- Upper of two plates that carry a manipulator arm's kingpost at the rear of a tank vehicle.
- Datum: the kingpost's axis, x forward.
- Kingpost: an 80 mm journal in a flanged bush of 85 mm outside, 21 long, entering from above. Arm and payload press it sideways with up to 24 kN in any direction.
- Two frame links swing under the plate on 25 mm pins at x = 78, y = ±55. The pins enter from above and have heads 32 across and 3.5 high.
- A spacer block lies under the plate from x = −90 to −10, 110 wide. Four M12 screws come up through it at x = −75 and −35, y = ±42.
- Hosed down after work in sludge. Two a year.

Everything here hangs on hole positions in one flat plate, so the deck is 19.05 mm S355, its outline cut by plasma. The bush's seat and the pin holes with their recesses are bored on the mill, and the M12 holes drilled and tapped there, all in one setting: plasma leaves a hole too rough and tapered for a 25 mm pin. The plate is then painted, with its holes masked, and also the faces that touch the bush's flange on top, and the links and the spacer block below.

The thickness takes nearly the whole length of the bush: 24 kN on 80 × 18.5 mm is 16 MPa. It also gives the M12 screws 12.5 to 15 mm of thread, so no nuts are needed on top.

The outline is widest, 224 mm, round the link pins, and narrows to 116 mm at the spacer block. About 45 mm of steel stays round the bush's seat towards the sloping sides. The tightest place is between the seat and the nearer pair of screws, about 6 mm.

Each pin hole has a recess 34 across and 4 deep that takes the pin's head below the surface. A 1 mm chamfer leads the bush in.

CAD program (build123d, mm):

```python
"""Upper deck. The arm's mounting plate. The kingpost's axis stands at x = -975, y = 0; z = 0 is the underside."""

from math import cos, radians
from build123d import *

UP = (0, 0, 1)
PX = (1, 0, 0)
UNDER = (Align.CENTER, Align.CENTER, Align.MAX)
T19 = 19.05
LINK, SPLAY, PIVOT_Y = 570, 58, 55
LINK_DX = LINK * cos(radians(SPLAY))
REAR_FOLD_X = -595
REAR_PIVOT_X = REAR_FOLD_X - LINK_DX
PIN = 25
BASE_X = -975
CORE_X = (-1065, -985)
CORE_W = 110
CORE_REAR_X = -1050
CORE_SCREW_Y = 42
POST_UPPER = 80
POST_LOWER = 60
POST_BUSH_WALL = 2.5
SPIGOT_SCREW_X = 35


def facing(point, way):
    """A place at the point, with its z along the way."""
    return Plane(point, PX if way[2] else (-way[1], way[0], 0), way).location


def level(z, spots):
    return [(x, y, z) for x, y in spots]


def mirrored(spots):
    """An outline from its upper half."""
    return [*spots, *[(x, -y) for x, y in reversed(spots) if y]]


def drill(points, d, depth, way=UP):
    """Plain holes into the face that looks along the way."""
    with Locations(*[facing(p, way) for p in points]):
        Cylinder(d / 2, depth, align=UNDER, mode=Mode.SUBTRACT)


def lead_in(points, d, size, way=UP):
    with Locations(*[facing(p, way) for p in points]):
        Cone(d / 2, d / 2 + size, size, align=UNDER, mode=Mode.SUBTRACT)


REAR_PINS = [(REAR_PIVOT_X, s * PIVOT_Y) for s in (-1, 1)]
SPIGOT_SCREWS = {s: [(s * SPIGOT_SCREW_X, k * CORE_SCREW_Y) for k in (-1, 1)] for s in (-1, 1)}
CORE_REAR_SCREWS = [(CORE_REAR_X, s * CORE_SCREW_Y) for s in (-1, 1)]
CORE_SCREWS = CORE_REAR_SCREWS + [(BASE_X + x, y) for x, y in SPIGOT_SCREWS[-1]]
POST_SEATS = {d: d + 2 * POST_BUSH_WALL for d in (POST_UPPER, POST_LOWER)}


def deck_outline():
    with BuildSketch() as outline:
        Polygon(*mirrored([(REAR_PIVOT_X + 40, 80), (REAR_PIVOT_X + 22, 112), (REAR_PIVOT_X - 35, 112), (CORE_X[0], CORE_W / 2 + 3)]), align=None)
        fillet(outline.vertices(), 8)
    return outline.sketch


with BuildPart() as deck:
    extrude(deck_outline(), T19)
    drill(level(T19, REAR_PINS), PIN, T19)
    drill(level(T19, REAR_PINS), 34, 4)
    drill(level(T19, CORE_SCREWS), 12, T19)
    drill([(BASE_X, 0, T19)], POST_SEATS[POST_UPPER], T19)
    lead_in([(BASE_X, 0, T19)], POST_SEATS[POST_UPPER], 1)

result = deck.part
```
